- Port side wall of an underwater crawler skid; it joins two axles, a motor plate and floats, and carries a 13 kg ROV. 30 a year.
- Datum: x from the skid's middle, aft positive; z up from the driven surface. Inner face 112 mm from the centre plane.
- ROV rail: 10 thick, outer face at 122, underside z 133.5, edge rounded 6, turning up on R37 from x −186. M6 at x −197.5, −60.5, 76, 184.5, z 157.
- Axle necks: 54 diameter, 19.9 wide, at x ±140, z 81, entering from below. Closing plates, 10 thick, seat at z 52, with M5 x 35 screws on 1 mm washers, 36 either side of each axle.
- Motor plate: M6 at (±68, 62).
- Floats: M5 at (±31, 114.5), (0, 86); M4 at (−80, 127), (−73, 109).
- Rods: M4 at (81, 127), (176, 127).
- Tyres: 162 diameter, on the axles, inner side 136.5 from the centre plane.
- Loads: ROV 64 N, suction 138 N, 5 N m an axle.
- Sea water; should not sink. Room: z 25 to 200.

The frame must not sink and needs a ledge for the rail, which points to a thick, light sheet. HDPE is lighter than water and does not corrode. At 19 mm it fits the 19.9 mm necks. It is milled from both sides, and the closing plates' screw holes are drilled from below.

A rebate 10 mm deep makes the ledge and leaves a 9 mm flange for the ROV's screws. Its inner corner has a 5 mm cove, inside the rail's 6 mm rounding. The axle slots are 54.2 mm wide, open downward, with mouths rounded 4 mm to lead the necks in.

Threads cut in HDPE would creep under the closing plates' screws. So four 9.9 mm bores take pressed 10 mm stainless steel cross dowels. The bores are 15.5 mm deep, which puts a 12 mm dowel's thread at mid-thickness, over the screw holes.

The suction puts 69 N on each M6 screw, or 69/(6 × 19) = 0.6 MPa in the plastic. The M4 heads are sunk 7 mm. The top edge has a notch, and there are four 4 mm tie holes.

The model, in CadQuery:

```python
"""Port frame. x is the brief's x, y is the brief's z (height), and z runs outboard from the inner face."""

import cadquery as cq

CLEAR_M4 = 4.5
CLEAR_M5 = 5.5
CLEAR_M6 = 6.6
WHEELBASE = 280
AXLE_X = WHEELBASE / 2
TYRE_R = 81
AXLE_Z = TYRE_R
FRAME_T, FLANGE_T = 19, 9
FRAME_TOP, FRAME_BOTTOM = 176, 52
NOSE_X, NOSE_Z, BROW_X, CHIN_X = -220, 158, -218, -186  # the raked front end
TAIL_X, HEEL_X = 211, 185  # the raked rear end
FRAME_CORNER, FOOT_CORNER, FRAME_ROUND = 10, 5, 4
NOTCH_FROM, NOTCH_TO, NOTCH_Z = -46, 62.5, 143.5
LEDGE_Z, LEDGE_CURL, LEDGE_CURL_X, LEDGE_COVE = 133.5, 37, -186, 5  # seat of the ROV's frame
ROV_HOLES, ROV_HOLE_D = [(x, 157) for x in (-197.5, -60.5, 76, 184.5)], 6.5
RODS = [(81, 127), (176, 127)]
STACK_FIXINGS = [(-80, 127), (-73, 109)]
FRAME_BORE_D, FRAME_BORE_DEEP = 11.5, 7
TIE_HOLES, TIE_HOLE_D = [(-58, 63.5), (-49, 63.5), (68, 92), (68, 81)], 4
SLOT_W, SLOT_MOUTH = 54.2, 4  # open axle slots
CAP_SCREW_X, CAP_HOLE_DEEP = 36, 26
CROSS_L = 12
CROSS_SEAT = 9.9
CROSS_Z = 68
FLOAT_HOLES = [(-31, 114.5), (31, 114.5), (0, 86)]
NECK_D = 54
PLATE_Z = 56
PLATE_T = 12
PLATE_SCREW_X = 68


def rounded_outline(corners):
    """An outline through (x, y, corner radius) points."""
    points = [c[:2] for c in corners]
    outline = cq.Sketch().polygon([*points, points[0]])
    for x, y, radius in corners:
        if radius:
            outline = outline.vertices(cq.selectors.NearestToPointSelector((x, y, 0))).fillet(radius).reset()
    return outline


def drilled_hole(d, depth):
    """The room of a blind hole with its drill's point, from y = 0 up."""
    return (
        cq.Workplane("XY")
        .polyline([(0, 0), (d / 2, 0), (d / 2, depth), (0, depth + 0.3 * d)])
        .close()
        .revolve(360, (0, 0, 0), (0, 1, 0))
    )


FRAME_CORNERS = [(CHIN_X, FRAME_BOTTOM, FOOT_CORNER), (HEEL_X, FRAME_BOTTOM, FOOT_CORNER), (TAIL_X, FRAME_TOP, FRAME_CORNER),
                 (NOTCH_TO, FRAME_TOP, FRAME_CORNER), (NOTCH_TO, NOTCH_Z, FRAME_CORNER), (NOTCH_FROM, NOTCH_Z, FRAME_CORNER),
                 (NOTCH_FROM, FRAME_TOP, FRAME_CORNER), (BROW_X, FRAME_TOP, FRAME_CORNER), (NOSE_X, NOSE_Z, FRAME_CORNER)]
PLATE_SCREWS = [(side * PLATE_SCREW_X, PLATE_Z + PLATE_T / 2) for side in (-1, 1)]
CAP_SCREWS = [end * AXLE_X + side * CAP_SCREW_X for end in (-1, 1) for side in (-1, 1)]
CROSS_HOLES = [(x, CROSS_Z) for x in CAP_SCREWS]


def rebate_corners():
    """The rebate in a frame's inner face that takes the ROV's frame."""
    x0, x1, top = LEDGE_CURL_X - LEDGE_CURL, TAIL_X + 20, FRAME_TOP + 20
    return [(x0, LEDGE_Z, LEDGE_CURL), (x1, LEDGE_Z, 0), (x1, top, 0), (x0, top, 0)]


def slot_corners(x):
    """An axle slot, with its rounded mouth."""
    half, top, below = SLOT_W / 2, AXLE_Z + NECK_D / 2, FRAME_BOTTOM - 10
    wide, arch = half + SLOT_MOUTH + 1, NECK_D / 2
    return [(x - wide, below, 0), (x + wide, below, 0), (x + wide, FRAME_BOTTOM, 0), (x + half, FRAME_BOTTOM, SLOT_MOUTH), (x + half, top, arch),
            (x - half, top, arch), (x - half, FRAME_BOTTOM, SLOT_MOUTH), (x - wide, FRAME_BOTTOM, 0)]


def make_port_frame():
    rebate = (
        cq.Workplane("XY")
        .placeSketch(rounded_outline(rebate_corners()))
        .extrude(FRAME_T - FLANGE_T)
        .faces(">Z").edges().fillet(LEDGE_COVE)
    )
    frame = (
        cq.Workplane("XY")
        .placeSketch(rounded_outline(FRAME_CORNERS))
        .extrude(FRAME_T)
        .faces(">Z").edges().fillet(FRAME_ROUND)
        .cut(rebate)
    )
    for x in (-AXLE_X, AXLE_X):
        frame = frame.cut(cq.Workplane("XY").placeSketch(rounded_outline(slot_corners(x))).extrude(FRAME_T))

    outer_face = cq.Workplane("XY", origin=(0, 0, FRAME_T))
    for places, d in ((ROV_HOLES, ROV_HOLE_D), (PLATE_SCREWS, CLEAR_M6), (FLOAT_HOLES, CLEAR_M5), (TIE_HOLES, TIE_HOLE_D)):
        frame = frame.copyWorkplane(outer_face).pushPoints(places).hole(d)
    frame = (
        frame.copyWorkplane(outer_face)
        .pushPoints(RODS + STACK_FIXINGS)
        .cboreHole(CLEAR_M4, FRAME_BORE_D, FRAME_BORE_DEEP)
    )

    cross_seats = (
        cq.Workplane("XY")
        .pushPoints(CROSS_HOLES)
        .circle(CROSS_SEAT / 2)
        .extrude((FRAME_T + CROSS_L) / 2)  # its floor puts the dowel's thread in line
    )
    frame = frame.cut(cross_seats)
    for x in CAP_SCREWS:
        frame = frame.cut(drilled_hole(CLEAR_M5, CAP_HOLE_DEEP).translate((x, FRAME_BOTTOM, FRAME_T / 2)))
    return frame


result = make_port_frame()
```
